The top of a robot's thin plastic shell needs support from the mast that rises through it. Two a year.

Datum: the mast's axis, and the shell's underside at the middle plane.
- Mast: tube, 60 mm outside. The shell doesn't touch it.
- The shell is two halves, 4 mm thick, that meet at the middle plane. Each underside slopes down 1.2° to its side.
- M3 screws come down through the shell at x = ±19.5, 75 mm in front, and x = ±36, 33 mm behind.
- The flat underside is a disc of 77 mm radius, centred 13 mm in front of the mast.
- A cable hole in the mast's rear lies 16 to 40 mm below the datum; keep 20 mm of it open.
- Load: a visitor's push of 60 N on the head, from any side.
- Formed shells vary in height, so the support must be adjustable.

A ring round the mast with a nose to the front reaches all four screws. Each half is held before and behind the mast, and a push on the head goes into the tube.

The plate is 8 mm thick and 116 mm across, with a 60 mm wide nose that ends 8 mm beyond the front screws. Its top follows the 1.2° slope to each side, so the thin shell lies flat on it. Sintered PA12 gives that shape without a mould.

Below hangs a hub, 76 mm across and 10 mm high, which lengthens the grip on the mast to 18 mm. It ends 18 mm down and leaves 22 mm of the cable hole open. The bore is 60.6 mm, so the ring slides up to the shell and an M4 set screw fixes it there.

Threads in nylon wear, so all five screws run in metal inserts, and the holes are sized for those.

The part in CadQuery (millimetres):

```python
"""Crown ring. Ties the top of the shell to the mast: each half is screwed down on it before and behind the mast.

The origin lies on the floor, 13 mm in front of the mast's axis; the brief's datum is at x = 0, y = 13, z = 1323.9. The front is -y, and up is +z.
"""

import math
import cadquery as cq


def sin(degrees):
    return math.sin(math.radians(degrees))


def cos(degrees):
    return math.cos(math.radians(degrees))


def tan(degrees):
    return math.tan(math.radians(degrees))


def both(*points):
    """The points, and their mirror images on the right side."""
    return [(side * x, *rest) for side in (1, -1) for x, *rest in points]


MAST_Y = 13
MAST_D = 60
WEBCAM_SCREWS = both((19.5, -62))
WALL = 4
DRAFT = 1.2
CROWN_Z = 1326
SURROUND_W = 360
TAB = (60, 30)
TAB_T = 8
RING_R = 58
RING_BORE = MAST_D + 0.6
RING_HUB = (76, 10)
RING_NOSE_Y = -70
CROWN_SCREWS = both((36, 46))


def crown_z(x):
    return CROWN_Z + (SURROUND_W / 4 - abs(x)) * tan(DRAFT)


RING_Z = crown_z(0) - WALL - TAB_T
SCREW_DEPTH = WALL + TAB_T + 1

nose = cq.Workplane("XY", origin=(0, RING_NOSE_Y, RING_Z)).box(
    TAB[0], MAST_Y - RING_NOSE_Y, TAB_T, centered=(True, False, False)
)
under_crown = (
    cq.Workplane("XZ")
    .polyline(
        [(-2 * RING_R, RING_Z), (2 * RING_R, RING_Z)]
        + [(x, crown_z(x) - WALL / cos(DRAFT)) for x in (2 * RING_R, 0, -2 * RING_R)]
    )
    .close()
    .extrude(2 * RING_R, both=True)
)
hub = cq.Workplane("XY", origin=(0, MAST_Y, RING_Z)).circle(RING_HUB[0] / 2).extrude(-RING_HUB[1])

ring = (
    cq.Workplane("XY", origin=(0, MAST_Y, RING_Z))
    .circle(RING_R)
    .extrude(TAB_T)
    .union(nose)
    .intersect(under_crown)
    .union(hub)
    .faces("<Z")
    .workplane(centerOption="CenterOfMass")
    .hole(RING_BORE)
)

webcam_holes = (
    cq.Workplane("XY", origin=(0, 0, crown_z(WEBCAM_SCREWS[0][0])))
    .pushPoints(WEBCAM_SCREWS)
    .circle(4 / 2)
    .extrude(-SCREW_DEPTH)
)
ring = ring.cut(webcam_holes)

for x, y in CROWN_SCREWS:
    square_to_crown = cq.Plane(
        origin=(x, y, crown_z(x)),
        xDir=(0, 1, 0),
        normal=(math.copysign(sin(DRAFT), x), 0, cos(DRAFT)),
    )
    ring = ring.cut(cq.Workplane(square_to_crown).circle(4 / 2).extrude(-SCREW_DEPTH))

set_screw_hole = (
    cq.Workplane("YZ", origin=(0, MAST_Y, RING_Z - RING_HUB[1] / 2))
    .circle(5 / 2)
    .extrude(RING_HUB[0] / 2)
)

result = ring.cut(set_screw_hole)
```
